- The foot joint of a drone's landing gear: one leg standing on the middle of one skid.
- Datum: skid axis, with the leg's axis square to it.
- Skid: thin carbon tube, 10 mm outside, 0.5 mm wall, running through. Foam pads begin 82 mm either side of the leg.
- Leg: carbon tube, 16 mm outside, its end 10 mm from the skid's axis. It leans 17° from upright, square to the skid. Neither tube is drilled here.
- The ground is 13 mm below the skid's axis.
- Landing: 50 N straight down, which is 48 N along the leg and 15 N across it, met by 25 N at each pad, 111 mm from the leg.
- Both tubes must be held against sliding and turning, and come apart for repair.
- Flown off wet grass, stored in hot cars.
- 800 a year.

Undrilled tubes have to be gripped, so the tee is a clamp. A 1 mm slit runs in the plane of both tubes, from the leg's mouth down into the skid's bore. One tightening direction then closes on both.

Three M2 bolts cross the slit. Two sit in ears beside the leg's mouth. The long one passes between leg and skid, 7.1 mm above the skid's axis, where it misses both tubes and pulls the skid's bore shut.

The leg enters 20 mm and stands on a seat, so the 48 N along it does not rely on the clamp. The 15 N across it does: it acts square to the slit and pushes the sleeve's halves apart, with about 7 N at the mouth and 22 N at the seat, which is little for M2 bolts. Its sleeve has a 1.5 mm wall with a thicker collar at the mouth. The skid's sleeve is 35 mm long and 14 mm across, which leaves 6 mm to the ground.

PA6-GF30 is springy enough to close and stands heat and damp. It is moulded, parted in the plane of the slit, with drafted ears and screw seats.

The model, in CadQuery:

```python
"""Tee. About the skid's axis, which lies along y; the leg stands along z."""

from math import cos, radians, tan
import cadquery as cq

DRAFT = 1
CLEAR = {2: 2.2, 2.5: 2.8, 3: 3.2}
NUT = {2: (4, 1.6), 2.5: (5, 2), 3: (5.5, 2.4)}
TUBE_D = 16
SKID_D = 10
EDGE = 0.3                      # chamfers and lead-ins
SLIT = 1
TEE_SEAT = 10                                                             # the leg's stop
TEE_TOP, TEE_LEG_D, TEE_COLLAR, TEE_COLLAR_FROM = 30, 19, 20.5, 24
TEE_SKID_D, TEE_LENGTH = 14, 35
TEE_EAR_Y, TEE_EAR_Z, TEE_EAR_R, TEE_EAR_HALF, TEE_HEAD_D = 10.4, 27, 2.6, 4, 4.8
TEE_BOLT_Z, TEE_BOLT_SEAT, TEE_NUT_PLAY = 7.1, 6.5, 0.05                  # the long bolt, between leg and skid


def tee_leg_bore(past=0):
    """The leg's seat and the slit that runs down to the skid."""
    top = TEE_TOP + past + EDGE
    slit = cq.Workplane("XY").box(SLIT, TEE_LENGTH, top, centered=(True, True, False))
    return (
        cq.Workplane("XZ")
        .polyline([
            (0, TEE_SEAT),
            (TUBE_D / 2, TEE_SEAT),
            (TUBE_D / 2, TEE_TOP - 2 * EDGE),
            (TUBE_D / 2 + 2 * EDGE, TEE_TOP),
            (TUBE_D / 2 + 2 * EDGE, top),
            (0, top),
        ])
        .close()
        .revolve(360, (0, 0), (0, 1))
        .union(slit)
    )


bore, lean = tee_leg_bore(), tan(radians(DRAFT))
ears = [(side * TEE_EAR_Y, TEE_EAR_Z) for side in (-1, 1)]
leg, collar, step = TEE_LEG_D / 2, TEE_COLLAR / 2, (TEE_COLLAR - TEE_LEG_D) / 2

skid = cq.Workplane("XZ", origin=(0, TEE_LENGTH / 2, 0))
tee = skid.circle(TEE_SKID_D / 2).extrude(TEE_LENGTH).edges("%CIRCLE").chamfer(2 * EDGE)
tee = tee.union(
    cq.Workplane("XZ")
    .polyline([
        (0, 0),
        (TEE_SKID_D / 2 - EDGE, 0),
        (leg, TEE_SEAT),
        (leg, TEE_COLLAR_FROM - step),
        (collar, TEE_COLLAR_FROM),
        (collar, TEE_TOP - EDGE),
        (collar - EDGE, TEE_TOP),
        (0, TEE_TOP),
    ])
    .close()
    .revolve(360, (0, 0), (0, 1))
)
tee = tee.union(
    cq.Workplane("YZ")
    .pushPoints(ears)
    .circle(TEE_EAR_R + TEE_EAR_HALF * lean)
    .extrude(TEE_EAR_HALF, both=True, taper=DRAFT)
)

# seats for the heads and nuts, and the three bolt holes; the long bolt's nut lies in a hexagon
ear_seats = (
    cq.Workplane("YZ", origin=(TEE_EAR_HALF, 0, 0))
    .pushPoints(ears)
    .circle(TEE_HEAD_D / 2)
    .extrude(collar, taper=-DRAFT)
)
head_seat = (
    cq.Workplane("YZ", origin=(TEE_BOLT_SEAT, 0, TEE_BOLT_Z))
    .circle(TEE_HEAD_D / 2)
    .extrude(collar, taper=-DRAFT)
)
nut = NUT[2][0] + TEE_NUT_PLAY
nut_seat = (
    cq.Workplane(cq.Plane(origin=(-TEE_BOLT_SEAT, 0, TEE_BOLT_Z), xDir=(0, 0, 1), normal=(-1, 0, 0)))
    .polygon(6, nut / cos(radians(30)))
    .workplane(offset=collar)
    .polygon(6, (nut + 2 * collar * lean) / cos(radians(30)))
    .loft()
)
bolts = (
    cq.Workplane("YZ")
    .pushPoints([*ears, (0, TEE_BOLT_Z)])
    .circle(CLEAR[2] / 2)
    .extrude(collar, both=True)
)
tee = tee.cut(ear_seats).cut(ear_seats.mirror("YZ")).cut(head_seat).cut(nut_seat).cut(bolts)

tee = tee.cut(bore).cut(skid.circle(SKID_D / 2).extrude(TEE_LENGTH))

result = tee
```
